Fixed foot of a floor-mounted welding arm, 400 a year. Heights are from the floor, x forward from the waist axis.

- Floor: four 20 mm anchor holes on a 350 mm square; 10 mm dowels at (145, 196) and (-145, -196).
- Waist reducer: output 140 mm across, seated at height 134, ten M10 on a 112 mm circle. Old grease must leave below it.
- Cable tube, 55 mm, through the centre; its 95 mm flange is held from below by four M4 on 87 mm.
- Connector plate, 170 × 210 mm, at x = -326, from height 20 up. Cables run from it to the tube.
- Turret and reducer: stay below 140 to radius 185, 208 to 232, 186 to 250. Its stop lugs sweep radii 211 to 242, down to 188, and hit a rear stop, 30 mm wide under its buffer, with 47 kN.

The arm overturns with 2 kN m and twists with 1.2 kN m.

The base must carry 2 kN m from a small reducer circle out to four anchors, and house the cables. A hollow iron sand casting does both in one piece; its weight does no harm on the floor.

A drum 410 mm across at the top, with 6 mm walls, stands on a 20 mm foot. With the arm over one corner, the anchor opposite sees about 2,000 / 0.495 = 4 kN. Inside, a 7 mm floor carries the reducer. Alone it would flex, so eight ribs run from the hub to the drum and make the section 48 mm deep. The hub leaves 16 mm under the reducer, and the M10 screws come up from below. A shallow sump with a 5 mm drain collects grease.

The connector box rises to 230 mm behind the turret but ducks to 184 mm beneath it, under the sweeping lugs. The stop lug has a buttress inside the drum, since the thin wall alone would take the 47 kN in bending. Cast walls have 1.5° of draft; foot and hub carry 3 mm for milling.

CAD program (CadQuery, mm):

```python
"""Base."""

import math
import cadquery as cq

STOCK = 3  # left on cast faces that are machined
DRAFT = math.tan(math.radians(1.5))


def up(z):
    return cq.Workplane("XY", origin=(0, 0, z))


def down(z):
    return cq.Workplane(cq.Plane((0, 0, z), (1, 0, 0), (0, 0, -1)))


def front(x):
    return cq.Workplane("YZ", origin=(x, 0, 0))


def rear(x, y=0, z=0):
    return cq.Workplane(cq.Plane((x, y, z), (0, 1, 0), (-1, 0, 0)))


def oblong(at, u0, u1, v0, v1, r, by=0):
    """A rounded rectangle on a workplane, grown by an offset."""
    u0, u1, v0, v1, r = u0 - by, u1 + by, v0 - by, v1 + by, r + by
    return (
        at.moveTo(u0 + r, v0)
        .lineTo(u1 - r, v0).tangentArcPoint((r, r))
        .lineTo(u1, v1 - r).tangentArcPoint((-r, r))
        .lineTo(u0 + r, v1).tangentArcPoint((-r, -r))
        .lineTo(u0, v0 + r).tangentArcPoint((r, -r))
        .close()
    )


def pad(at, outline, height, edge=0):
    """A drafted pad; outline is its oblong at the top, and edge breaks that rim."""
    levels = [(0, height * DRAFT), (height - edge, 0)]
    if edge:
        levels += [(height - 0.3 * edge, -0.3 * edge), (height, -edge)]
    wires = [oblong(at.workplane(offset=z), *outline, by).val() for z, by in levels]
    return cq.Workplane(obj=cq.Solid.makeLoft(wires, True))


def turned(*points):
    """Corners (radius, height) or (radius, height, rounding), revolved about Z."""
    profile = cq.Sketch().polygon([p[:2] for p in points + points[:1]])
    for p in points:
        if len(p) > 2:
            corner = cq.selectors.NearestToPointSelector((p[0], p[1], 0))
            profile = profile.reset().vertices(corner).fillet(p[2])
    return cq.Workplane("XZ").placeSketch(profile).revolve(360, (0, 0, 0), (0, 1, 0))


PITCH = {4: 0.7, 5: 0.8, 6: 1}
TAP_DRILL = {4: 3.3, 5: 4.2, 6: 5}
POINT = 0.182  # height of a 140 degree drill point, in diameters
LEAD_IN = 0.6
EDGE_BREAK = 0.5


def bored(at, *profile):
    """Corners (radius, height) revolved about the normal at each point of a workplane."""
    tool = cq.Workplane("XZ").polyline(profile).close().revolve(360, (0, 0, 0), (0, 1, 0)).val()
    return at.eachpoint(lambda loc: tool.moved(loc), True)


def tapped(at, size, thread):
    drill = TAP_DRILL[size]
    depth = thread + math.ceil(2.5 * PITCH[size])
    return bored(
        at,
        (0, -depth - POINT * drill), (drill / 2, -depth), (drill / 2, -thread),
        (size / 2, -thread), (size / 2, 0.1), (0, 0.1),
    )


OUTPUT_D, OUTPUT_PCD, OUTPUT_COUNT = 140, 112, 10  # the waist reducer's output
PILOT = 4  # how deep a reducer's output enters its link
O_RING_CORD, O_RING_GROOVE, O_RING_DEPTH = 2, 3, 1.5
O_RING_HUB1 = 74
STOP_LUG = 30
STOP_LUG_R = 3
ZERO_PIN = 5
ZERO_OFFSET = 9


def o_ring_groove(at, bore):
    d = bore + O_RING_CORD
    return at.circle((d + O_RING_GROOVE) / 2).circle((d - O_RING_GROOVE) / 2).extrude(-O_RING_DEPTH)


FOOT, FOOT_T = 440, 20
ANCHOR_PITCH, ANCHOR_D = 350, 20  # the series' pattern
ANCHOR_SEAT, ANCHOR_SEAT_D = FOOT_T - 1.5, 38
DOWELS, DOWEL_D = [(145, 196), (-145, -196)], 10
DRUM_R, DRUM_TOP, DRUM_WALL = 205, 202, 6
FLOOR_Z0, FLOOR_Z1, FLOOR_HUB_R, FLOOR_HUB_Z = 121, 128, 80, 118  # the floor that carries the waist reducer
RIB_Z, RIB_T, RIB_COUNT = 80, 7, 8  # under it, from a skirt round the hub to the drum
J1_OUTPUT_Z = 134
BOX_X, BOX_HALF, BOX_TOP, BOX_RIM, BOX_WALL = -326, 85, 230, 13, 6  # connector box
BOX_STEP_X, BOX_STEP_Z = -256, 184  # where it ducks under the turret
BOX_MOUTH = (BOX_RIM - BOX_HALF, BOX_HALF - BOX_RIM, FOOT_T + BOX_RIM, BOX_TOP - BOX_RIM, 10)
J1_STOP_R, J1_STOP_Z, J1_LUG_TOP, J1_ZERO = 229, 195, 206, (-222, ZERO_OFFSET)
TUBE_D = 55
SUMP_D, SUMP_DEPTH, GREASE_DRAIN, GREASE_DRAIN_D = 70, 3, (0, -32), 5  # old grease leaves under the waist reducer, through the tube's flange
INNER = DRUM_R - DRUM_WALL


def base_hollow():
    """Under the floor, between the ribs"""
    hollow = turned(
        (0, -STOCK - 1), (INNER + 4.5, -STOCK - 1), (INNER, FLOOR_Z0, 8),
        (FLOOR_HUB_R + 2, FLOOR_Z0, 3), (FLOOR_HUB_R + 1, RIB_Z - 2, 2), (FLOOR_HUB_R - 6, RIB_Z - 2, 2),
        (FLOOR_HUB_R - 7, FLOOR_HUB_Z - STOCK, 2), (0, FLOOR_HUB_Z - STOCK),
    )
    rib = pad(down(FLOOR_Z0 + 1), (FLOOR_HUB_R - 3, INNER + 8, -RIB_T / 2, RIB_T / 2, 2.5), FLOOR_Z0 + 1 - RIB_Z, 2)
    for k in range(RIB_COUNT):
        hollow = hollow.cut(rib.rotate((0, 0, 0), (0, 0, 1), 360 * (k + 0.5) / RIB_COUNT))
    return hollow


def base_body():
    foot = pad(down(FOOT_T), (-FOOT / 2, FOOT / 2, -FOOT / 2, FOOT / 2, 36), FOOT_T + STOCK)
    drum = turned(
        (0, FOOT_T - 1), (DRUM_R + 13, FOOT_T - 1), (DRUM_R + 13, FOOT_T + 1),
        (DRUM_R + 4.5, FOOT_T + 2, 7), (DRUM_R, DRUM_TOP, 3), (0, DRUM_TOP),
    )
    box = pad(up(FOOT_T), (BOX_X - 4, BOX_STEP_X, -BOX_HALF, BOX_HALF, 4), BOX_TOP - FOOT_T)
    box = box.cut(rear(BOX_X, 0, BOX_TOP / 2).rect(200, 300).extrude(12))
    step = pad(up(FOOT_T), (BOX_STEP_X - 9, -150, 3 - BOX_HALF, BOX_HALF - 3, 4), BOX_STEP_Z - FOOT_T, 3)
    # waist stop
    lug = pad(
        up(BOX_STEP_Z - 1),
        (-J1_STOP_R, 4 - DRUM_R, -STOP_LUG / 2, STOP_LUG / 2, STOP_LUG_R),
        J1_LUG_TOP - BOX_STEP_Z + 1,
    )
    inside = turned(
        (0, J1_OUTPUT_Z + PILOT + STOCK), (FLOOR_HUB_R, J1_OUTPUT_Z + PILOT + STOCK, 2),
        (FLOOR_HUB_R + 1, FLOOR_Z1, 5), (INNER - 2, FLOOR_Z1, 8), (INNER, DRUM_TOP + 1), (0, DRUM_TOP + 1),
    )
    # buttress behind the stop
    buttress = pad(
        up(FLOOR_Z1 - 1),
        (-DRUM_R - 2, 14 - DRUM_R, -STOP_LUG, STOP_LUG, 5),
        J1_LUG_TOP - FLOOR_Z1 + 0.5,
        2,
    )
    return foot.union(drum).union(box).union(step).union(lug).cut(inside).union(buttress).cut(base_hollow())


def base_rooms():
    mouth = oblong(front(BOX_X - 12), *BOX_MOUTH).extrude(30)
    room = oblong(front(BOX_X + 15), *BOX_MOUTH, BOX_RIM - BOX_WALL).extrude(BOX_STEP_X - BOX_WALL - BOX_X - 15)
    duct = oblong(front(BOX_STEP_X - 10), -76, 76, FOOT_T + BOX_WALL + 1, BOX_STEP_Z - 16, 12).extrude(-DRUM_R - 5 - BOX_STEP_X + 10)
    # cable way into the drum
    way = oblong(front(-DRUM_R - 20), -60, 60, FOOT_T + BOX_RIM, FLOOR_Z0 - 9, 10).extrude(50)
    return mouth.union(room).union(duct).union(way)


base = base_body().cut(base_rooms())

# foot and gate
base = base.cut(up(0).rect(FOOT + 6, FOOT + 6).extrude(-STOCK - 3))
base = base.cut(oblong(up(-0.5), FOOT / 2 - 0.5, FOOT / 2 + 30, -48, 48, 9).extrude(FOOT_T + 1))

# hub: screw face under the floor, tube bore, grease sump, reducer pilot and top face
seat_r, bore_r, pilot_r = FLOOR_HUB_R - 10, (TUBE_D + 0.2) / 2, OUTPUT_D / 2
hub_top = J1_OUTPUT_Z + PILOT
base = base.cut(turned(
    (0, FLOOR_HUB_Z - STOCK - 1), (seat_r, FLOOR_HUB_Z - STOCK - 1), (seat_r, FLOOR_HUB_Z),
    (bore_r, FLOOR_HUB_Z), (bore_r, J1_OUTPUT_Z - SUMP_DEPTH),
    (SUMP_D / 2, J1_OUTPUT_Z - SUMP_DEPTH), (SUMP_D / 2, J1_OUTPUT_Z),
    (pilot_r, J1_OUTPUT_Z), (pilot_r, hub_top - LEAD_IN), (pilot_r + LEAD_IN, hub_top),
    (90, hub_top), (90, hub_top + STOCK + 3), (0, hub_top + STOCK + 3),
))
base = base.cut(o_ring_groove(down(FLOOR_HUB_Z), O_RING_HUB1))
base = base.cut(o_ring_groove(up(J1_OUTPUT_Z), O_RING_HUB1))

# tube flange, grease drain and reducer screws
base = base.cut(tapped(down(FLOOR_HUB_Z).polarArray(87 / 2, 45, 360, 4), 4, 9))
base = base.cut(
    up(FLOOR_HUB_Z - 1).pushPoints([GREASE_DRAIN]).circle(GREASE_DRAIN_D / 2)
    .extrude(J1_OUTPUT_Z - SUMP_DEPTH - FLOOR_HUB_Z + 1)
)
base = base.cut(
    up(FLOOR_HUB_Z - 1).polarArray(OUTPUT_PCD / 2, 0, 360, OUTPUT_COUNT).circle(11 / 2)
    .extrude(J1_OUTPUT_Z - FLOOR_HUB_Z + 1)
)

# anchors, with their washers' seats, and dowels
hole_r, washer_r = ANCHOR_D / 2, ANCHOR_SEAT_D / 2
base = base.cut(bored(
    up(0).rarray(ANCHOR_PITCH, ANCHOR_PITCH, 2, 2),
    (0, -1), (hole_r, -1), (hole_r, ANCHOR_SEAT - EDGE_BREAK), (hole_r + EDGE_BREAK, ANCHOR_SEAT),
    (washer_r, ANCHOR_SEAT), (washer_r, FOOT_T - EDGE_BREAK), (washer_r + EDGE_BREAK + 0.2, FOOT_T + 0.2),
    (0, FOOT_T + 0.2),
))
base = base.cut(up(-1).pushPoints(DOWELS).circle(DOWEL_D / 2).extrude(FOOT_T + 2))

# zero pin
base = base.cut(bored(
    up(J1_LUG_TOP).pushPoints([J1_ZERO]),
    (0, -10 - POINT * ZERO_PIN), (ZERO_PIN / 2, -10), (ZERO_PIN / 2, 0.1), (0, 0.1),
))

# drains
base = base.cut(up(FLOOR_Z0 - 1).polarArray(340 / 2, 0, 360, RIB_COUNT).circle(8 / 2).extrude(FLOOR_Z1 - FLOOR_Z0 + 1))

# connector plate
base = base.cut(tapped(rear(BOX_X, 0, 125).rarray(2 * BOX_HALF - BOX_RIM, 58, 2, 4), 5, 9))

# way to the buffer's screw
base = base.cut(rear(BOX_STEP_X - BOX_WALL, 0, J1_STOP_Z + 1).circle(12 / 2).extrude(-BOX_WALL - 2))

# buffer, square to the lug's drafted tip
J1_STOP = cq.Plane((-J1_STOP_R - (J1_LUG_TOP - J1_STOP_Z) * DRAFT, 0, J1_STOP_Z), (DRAFT, 0, 1), (-1, 0, DRAFT))
base = base.cut(tapped(cq.Workplane(J1_STOP).pushPoints([(0, 0)]), 6, 14))

# earth
base = base.cut(tapped(rear(-DRUM_R - 5, 36, 140).pushPoints([(0, 0)]), 5, 8))

result = base
```
